Design the pointed tool of a hydraulic breaker for concrete and rock, 400 a year. Stations run back from the housing's front face. Two 75 mm bushes guide the tool, from 0 to 100 and from 144 to 215. There the rear bush narrows at 45 degrees to a 64 mm throat, which runs on to 250 and takes the tool's 15 kN thrust. A 22 kg piston with a 75 mm nose strikes the tool at 286, at 8.5 m/s. An upright pin of 37.7 mm, its axis at 124 and 41.5 mm to one side, must hold the tool, stop it from turning and let it drop 30 mm. The point also takes 4 kN sideways.

Every blow runs through the rear neck, so that comes first. It is 60 mm thick to pass the 64 mm throat, and sees about 270 MPa: 210 MPa from the first wave, and the rest as the thicker shank throws part of it back. A 6 mm radius eases its root and still clears the throat. The 45 degree shoulder seats on 1,166 mm2, or 13 MPa under thrust.

The shank is 74.7 mm, which gives 0.3 mm of play for grease. The tool stands out 424 mm, so the side force bends it with 41 MPa at the housing's face.

The pin runs in a flat-bottomed recess 15.5 mm deep. The flat stops the tool from turning. The ends have a 21 mm radius, and the pin meets the rear one 40 degrees down its curve, away from the rim, which would chip.

Four flats, 150 mm long, run to a 15 mm square point. I turn the tool from 42CrMo4, mill recess and flats, harden it, and grind shank, shoulder and root.

The model, in CadQuery:

```python
"""Tool. A moil point; the tool pin stands in the recess of its shank."""

from math import cos, radians, sin
import cadquery as cq

TOOL_D, TOOL_PLAY, TOOL_L, TOOL_OUT, TOOL_TRAVEL = 75, 0.3, 710, 424, 30
TIP_W, POINT_L = 15, 150
STRIKE_X = TOOL_L - TOOL_OUT
HEAD_D, COLLAR_X = 60, 215  # striking end and its shoulder
COLLAR_R = 6
PIN_D, PIN_X, PIN_Y = 38, 124, 41.5
PIN_PLAY = 0.3
RECESS_R, RECESS_ANGLE = 21, 40  # the pin meets the recess's end this far down its curve, clear of the rim
SHANK_D, PIN = TOOL_D - TOOL_PLAY, PIN_D - PIN_PLAY
RECESS_X = PIN_X - (RECESS_R - PIN / 2) * cos(radians(RECESS_ANGLE)) + TOOL_TRAVEL / 2
RECESS_AXIS = PIN_Y + (RECESS_R - PIN / 2) * sin(radians(RECESS_ANGLE))
TOOL = [(-TOOL_OUT, SHANK_D), (COLLAR_X + TOOL_PLAY / 2, SHANK_D), (COLLAR_X + (TOOL_D - HEAD_D) / 2, HEAD_D),
        (STRIKE_X - 3, HEAD_D), (STRIKE_X, HEAD_D - 6)]


def turn(outline):
    """Revolves an outline about the x axis."""
    corners = [(outline[0][0], 0), *[(x, d / 2) for x, d in outline], (outline[-1][0], 0)]
    return cq.Workplane("XY").polyline(corners).close().revolve(360, (0, 0, 0), (1, 0, 0))


tool = (
    turn(TOOL)
    .edges("%CIRCLE")
    .edges(cq.selectors.NearestToPointSelector((TOOL[2][0], 0, 0)))
    .fillet(COLLAR_R)
)

wedge = (
    cq.Workplane("XY")
    .polyline([(-TOOL_OUT, TIP_W / 2), (-TOOL_OUT + POINT_L, TOOL_D / 2), (-TOOL_OUT, TOOL_D / 2)])
    .close()
    .extrude(TOOL_D / 2, both=True)
)
for angle in (0, 90, 180, 270):
    tool = tool.cut(wedge.rotate((0, 0, 0), (1, 0, 0), angle))

recess = (
    cq.Workplane("XY")
    .center(RECESS_X, RECESS_AXIS)
    .slot2D(TOOL_TRAVEL + 2 * RECESS_R, 2 * RECESS_R)
    .extrude(TOOL_D / 2, both=True)
)

result = tool.cut(recess)
```
